- Carries the drive for a robot's tool axis across the wrist, from a hypoid ring gear to a bevel gear.
- Positions along the shaft, from the wrist centre: bevel gear 36 to 51.5 mm, bore 26; two taper roller bearings, 25 × 42 × 12, from 52 and 72 mm; ring gear 84.5 to 104 mm, bore 24.
- Shims of 0.5 mm lie between gears and bearings, and a loose spacer between the bearings.
- The bevel gear goes on first. Everything is fitted from the ring gear's end.
- While the ring gear goes on, a 24 mm anvil backs the other end.
- Peak torque 75 N m, reversing. The gears may not creep; their bores can be keyed to suit.
- Oil bath; 1,500 a year.

Since all parts come from one end, the seats step down in the order of fitting: 26 mm for the bevel gear, 25 for the bearings, 24 for the ring gear. Each part slides freely past the seats it doesn't use. A 32 mm head, 2 mm thick, stops the bevel gear and gives the anvil a flat face.

The shaft is turned from C45, and the three seats are ground. Both gear seats are 0.03 mm over their bores, so the gears are pressed on. Each also has two 8 mm keys, opposite one another, against creep under reversing load.

The weakest place is the ring gear's seat, with two keyways 4 mm deep and an M8 thread in its end. Taken as a 16 mm tube with an 8 mm hole, it sees 99 MPa in torsion at 75 N m. The thread takes a screw and washer that hold the ring gear; the shaft ends 0.5 mm short so that the washer bears on the gear.

CAD program (build123d, mm):

```python
"""Cross shaft."""

import math
from collections import namedtuple
from build123d import *

ORIGIN = (0, 0)


def polar(centre, radius, angle):
    return (centre[0] + radius * math.cos(math.radians(angle)), centre[1] + radius * math.sin(math.radians(angle)))


def rectangle(u0, u1, v0, v1, radius=0):
    return [(u0, v0, radius), (u1, v0, radius), (u1, v1, radius), (u0, v1, radius)]


LEAD_IN = 0.5
PRESS = 0.03
BACKLASH = 0.08
G18 = 9.73  # G1/8 pipe thread, ISO 228
PITCH = {3: 0.5, 4: 0.7, 5: 0.8, 6: 1, 8: 1.25, 10: 1.5, 12: 1.75, 16: 2, 58: 1, G18: 0.907}
Key = namedtuple("Key", "width height length seat")  # DIN 6885 A
BEVEL_KEY = Key(8, 7, 14, 4)
RING_KEY = Key(8, 7, 18, 4)
END_GAP = 0.5
CROSS_SHAFT, DRIVER_SEAT, RING_SEAT, CROSS_BEARINGS, CROSS_BEARING, CROSS_HEAD, CROSS_END = 25, 26, 24, (52, 72), 12, 36, 104
WAY = {"X": Vector(1, 0, 0), "Y": Vector(0, 1, 0), "Z": Vector(0, 0, 1)}
CUT = Mode.SUBTRACT


def spot(axis, level, point=ORIGIN):
    place = list(point[:2])
    place.insert("XYZ".index(axis), level)
    return Vector(*place)


def across(axis, level):
    return {"X": Plane.YZ.offset(level), "Y": Plane.XZ.offset(-level), "Z": Plane.XY.offset(level)}[axis]


def on(axis, level, point=ORIGIN, way=1, turn=0):
    """The place of a piece whose own z lies along an axis of its link."""
    return Location(Plane(spot(axis, level, point), x_dir=WAY["Y" if axis == "X" else "X"], z_dir=WAY[axis] * way)) * Rot(0, 0, turn)


def outline(corners):
    """A sketch through corners (u, v) or (u, v, radius)."""
    if sum(a[0] * b[1] - a[1] * b[0] for a, b in zip(corners, [*corners[1:], corners[0]])) < 0:
        corners = corners[::-1]
    ends = []
    for k, corner in enumerate(corners):
        here = Vector(*corner[:2])
        back, ahead = ((Vector(*corners[i % len(corners)][:2]) - here).normalized() for i in (k - 1, k + 1))
        radius, half = corner[2] if len(corner) > 2 else 0, math.radians(back.get_angle(ahead)) / 2
        crown = here + (back + ahead).normalized() * (radius / math.sin(half) - radius) if radius else None
        ends.append((here + back * (radius / math.tan(half)), crown, here + ahead * (radius / math.tan(half))))
    with BuildSketch(mode=Mode.PRIVATE) as sketch:
        with BuildLine():
            for k, (start, crown, end) in enumerate(ends):
                if (start - ends[k - 1][2]).length > 1e-6:
                    Line(ends[k - 1][2], start)
                if crown is not None:
                    ThreePointArc(start, crown, end)
        make_face()
    return sketch.sketch


def inset(corners, amount):
    """The same counter-clockwise outline, that much further in."""
    moved = []
    for k, corner in enumerate(corners):
        here = Vector(*corner[:2])
        a = WAY["Z"].cross((here - Vector(*corners[k - 1][:2])).normalized())
        b = WAY["Z"].cross((Vector(*corners[(k + 1) % len(corners)][:2]) - here).normalized())
        there = here + (a + b) * (amount / (1 + a.dot(b)))
        radius = corner[2] if len(corner) > 2 else 0
        moved.append((there.X, there.Y, radius and max(radius - math.copysign(1, a.cross(b).Z) * amount, 2)))
    return moved


def prism(axis, start, end, corners, mode=Mode.ADD, draft=0, edge=0):
    """An outline extruded from start to end; it narrows toward the end by the draft, and edge rounds that end."""
    with BuildPart(mode=Mode.PRIVATE) as feature:
        if draft:
            narrow = inset(corners, abs(end - start) * math.tan(math.radians(draft)))
            loft([across(axis, start) * outline(corners), across(axis, end) * outline(narrow)], ruled=True)
        else:
            extrude(across(axis, start) * outline(corners), amount=end - start, dir=WAY[axis])
        if edge:
            fillet(feature.faces().sort_by(Axis((0, 0, 0), WAY[axis] * (end - start)))[-1].edges(), edge)
    add(feature.part, mode=mode)


def stepped(steps, side=1):
    """The (radius, z) line of a shaft (side 1) or bore (-1) given as z, diameter, z, diameter ... z, with its edges chamfered."""
    levels, radii, line = steps[::2], [d / 2 for d in steps[1::2]], []
    for k, radius in enumerate(radii):
        for level, other, way in ((levels[k], k - 1, 1), (levels[k + 1], k + 1, -1)):
            size = min(LEAD_IN, side * (radius - radii[other]) / 2) if 0 <= other < len(radii) else LEAD_IN
            line += [(radius - side * size, level), (radius, level + way * size)][::way] if size > 0.1 else [(radius, level)]
    return line


def turned(outside, inside=None, mode=Mode.ADD):
    """A stepped piece revolved about z."""
    bore_line = stepped(inside, -1) if inside else [(0, outside[0]), (0, outside[-1])]
    revolve(Plane.XZ * outline(stepped(outside) + bore_line[::-1]), Axis.Z, mode=mode)


Cut = namedtuple("Cut", "kind axis top floor points d")


def pocket(axis, top, floor, corners):
    return Cut("pocket", axis, top, floor, corners, 0)


def flat_drill(cut):
    return round(cut.d) - 0.5


def tapped(axis, top, floor, points, d):
    return Cut("tapped", axis, top, floor, points, d)


def pilot_drill(cut):
    """Diameter and full-size depth of the drilling under a hole, a reamed hole or a thread."""
    depth = abs(cut.top - cut.floor)
    if cut.kind == "tapped":
        return round(cut.d - PITCH[cut.d] + 0.01, 1), depth + 3 * PITCH[cut.d]
    return (cut.d - (0.2 if cut.d < 13 else 0.5), depth + 1) if cut.kind == "reamed" else (cut.d, depth + 0.5)


DRILL_POINT = math.tan(math.radians(20)) / 2  # length of a 140 degree point, in diameters


def machine(cuts):
    for cut in cuts:
        if cut.kind == "pocket":
            prism(cut.axis, cut.top, cut.floor, cut.points, CUT)
            continue
        radius, depth = cut.d / 2, abs(cut.top - cut.floor)
        line = [(radius + LEAD_IN, 0), (radius, LEAD_IN)] if cut.kind in ("seat", "reamed") else [(radius, 0)]
        if cut.kind == "round hub":  # a face, all round a hub
            line = rectangle(radius, 4 * radius, 0, depth)
        elif cut.kind == "cup seat":
            line += [(radius, depth - LEAD_IN), (flat_drill(cut) / 2, depth - LEAD_IN), (flat_drill(cut) / 2, depth), (0, depth), (0, 0)]
        elif cut.kind in ("bore", "seat"):
            line += [(radius, depth), (0, depth), (0, 0)]
        else:
            drill, deep = pilot_drill(cut)
            line += [(radius, depth), (drill / 2, depth)] * (cut.kind != "hole") + [(drill / 2, deep), (0, deep + drill * DRILL_POINT), (0, 0)]
        with BuildPart(mode=Mode.PRIVATE) as tool:
            revolve(Plane.XZ * outline(line), Axis.Z)
        add([on(cut.axis, cut.top, point, math.copysign(1, cut.floor - cut.top)) * tool.part for point in cut.points], mode=CUT)


def flank(module, teeth, radius, backlash=BACKLASH):
    """Half the angle of a 20 degree involute tooth at a radius."""
    def involute(angle):
        return math.tan(angle) - angle
    base = module * teeth / 2 * math.cos(math.radians(20))
    return math.degrees((math.pi / 2 - backlash / module) / teeth + involute(math.radians(20)) - involute(math.acos(min(base / radius, 1))))


def cut_teeth(module, teeth, start, end, backlash):
    """Spur teeth in a blank of their tip diameter; one tooth points along x."""
    root, past = module * (teeth / 2 - 1.25), module * (teeth / 2 + 1.1)
    low = max(root, module * teeth / 2 * math.cos(math.radians(20)))
    sides = [[polar(ORIGIN, r, way * (180 / teeth - flank(module, teeth, r, backlash))) for r in (low, (low + past) / 2, past)] for way in (1, -1)]
    feet = [polar(ORIGIN, root, way * (180 / teeth - flank(module, teeth, low, backlash))) for way in (1, -1)]
    with BuildSketch(mode=Mode.PRIVATE) as gap:
        with BuildLine():
            for side, foot in zip(sides, feet):
                ThreePointArc(*side)
                if low > root:
                    Line(foot, side[0])
            Line(*feet)
            ThreePointArc(sides[0][-1], (past + module / 4, 0), sides[1][-1])
        make_face()
    with BuildSketch(Plane.XY.offset(start), mode=Mode.PRIVATE) as gaps:
        with PolarLocations(0, teeth, 180 / teeth):
            add(gap.sketch)
    extrude(gaps.sketch, amount=end - start, dir=WAY["Z"], mode=CUT)


def keyway_reach(shaft, key):
    return shaft / 2 + {3: 1.4, 4: 1.8, 5: 2.3, 6: 2.8, 8: 3.3}[key]  # DIN 6885


def keyway(shaft, key, start, end):
    prism("Z", start, end, rectangle(0, keyway_reach(shaft, key), -key / 2, key / 2), CUT)


def key_seat(key, shaft, middle, way=1):
    return pocket("X", way * (shaft / 2 + 1), way * (shaft / 2 - key.seat), rectangle(-key.width / 2, key.width / 2, middle - key.length / 2, middle + key.length / 2, key.width / 2))


def round_piece(steps, cuts=(), teeth=None, key=None, groove=None):
    """A turned piece with its holes, teeth (module, count, from, to, backlash), keyway (bore, key) and circlip groove (diameter, width, upper wall)."""
    with BuildPart() as piece:
        turned(*steps)
        if groove:
            d, width, wall = groove
            revolve(Plane.XZ * outline(rectangle(d / 2, d, wall - width, wall)), Axis.Z, mode=CUT)
        if teeth:
            cut_teeth(*teeth)
        if key:
            keyway(*key, steps[0][0], steps[0][-1])
        machine(cuts)
    return piece.part


HUB_NOSE = CROSS_BEARINGS[1] + CROSS_BEARING
CROSS_KEYS = {"Bevel key": (BEVEL_KEY, DRIVER_SEAT, 43.3), "Ring gear key": (RING_KEY, RING_SEAT, 93.8)}
CROSS_SHAFT_SIZES = dict(steps=([CROSS_HEAD - 2, 32, CROSS_HEAD, DRIVER_SEAT + PRESS, CROSS_BEARINGS[0] - 1, CROSS_SHAFT, HUB_NOSE, RING_SEAT + PRESS, CROSS_END - END_GAP], None),
                         cuts=[*(key_seat(*row, way) for row in CROSS_KEYS.values() for way in (1, -1)), tapped("Z", CROSS_END - END_GAP, CROSS_END - 19, [ORIGIN], 8)])

result = round_piece(**CROSS_SHAFT_SIZES)
```
